The arched hood over the batteries of our lifter needs a side strip that laps over the chassis wall and takes the screws. There is one on each side, so 240 a year.

All radii are from one centre, 410 mm ahead of the steering axis and 950 mm below the floor; angles are from upright, leaning forward. The chassis wall's top edge is an arc of 1,641 mm radius. Its M6 threads lie at 1,626 mm radius, at 2 and 31 degrees. The rest of the hood, 2 mm sheet, is welded on along an arc of 1,645 mm radius, from 0.5 to 32.1 degrees. At the rear end the bulkhead leans 13 degrees, its foot forward.

The hood keeps rain off, comes off for battery service, and is a welded cover that will never fit to the tenth.

The strip only has to lap the wall, seal out splashes and carry two screws, so it stays narrow: from 1,645 mm radius at the weld down to 1,612 mm. That covers the wall by 29 mm and leaves 14 mm of sheet below the screw line.

It is DC01 of 2 mm, the same as the sheet it meets, so the long weld heats both edges alike. The weld to the hood also stiffens this thin strip along its whole arc. The laser cuts it flat, and it needs no folding. One blank serves both sides when turned over.

The holes are 7 mm for M6 screws, which gives a welded hood some room to find its threads. At the rear the lower corner is set 8 mm forward, so that the end follows the leaning bulkhead.

The model, in CadQuery:

```python
"""Hood skirt."""

import math
import cadquery as cq

SKIN = 2
ARCH_CENTRE, SKIRT_R, HOOD_R, HOOD_SCREW_R = (410, -950), 1612, 1645, 1626
HOOD_MID, HOOD_SPAN, HOOD_SCREWS = 16.3, 15.8, (2, 31)  # degrees from upright


def sin(a):
    return math.sin(math.radians(a))


def cos(a):
    return math.cos(math.radians(a))


def polar(r, a, centre=(0, 0)):
    return centre[0] + r * cos(a), centre[1] + r * sin(a)


def on_arch(r, a, centre=ARCH_CENTRE):
    return polar(r, 90 - a, centre)


def make_hood_skirt():
    ends = (HOOD_MID - HOOD_SPAN, HOOD_MID + HOOD_SPAN)
    top = [on_arch(HOOD_R, a) for a in ends]
    bottom = [(y, ARCH_CENTRE[1] + math.sqrt(SKIRT_R**2 - (y - ARCH_CENTRE[0]) ** 2)) for y in (top[0][0] + 8, top[1][0])]
    return (
        cq.Workplane("XY")
        .moveTo(*top[0])
        .threePointArc(on_arch(HOOD_R, HOOD_MID), top[1])
        .lineTo(*bottom[1])
        .threePointArc(on_arch(SKIRT_R, HOOD_MID), bottom[0])
        .close()
        .pushPoints([on_arch(HOOD_SCREW_R, a) for a in HOOD_SCREWS])
        .circle(7 / 2)
        .extrude(SKIN)
    )


result = make_hood_skirt()
```
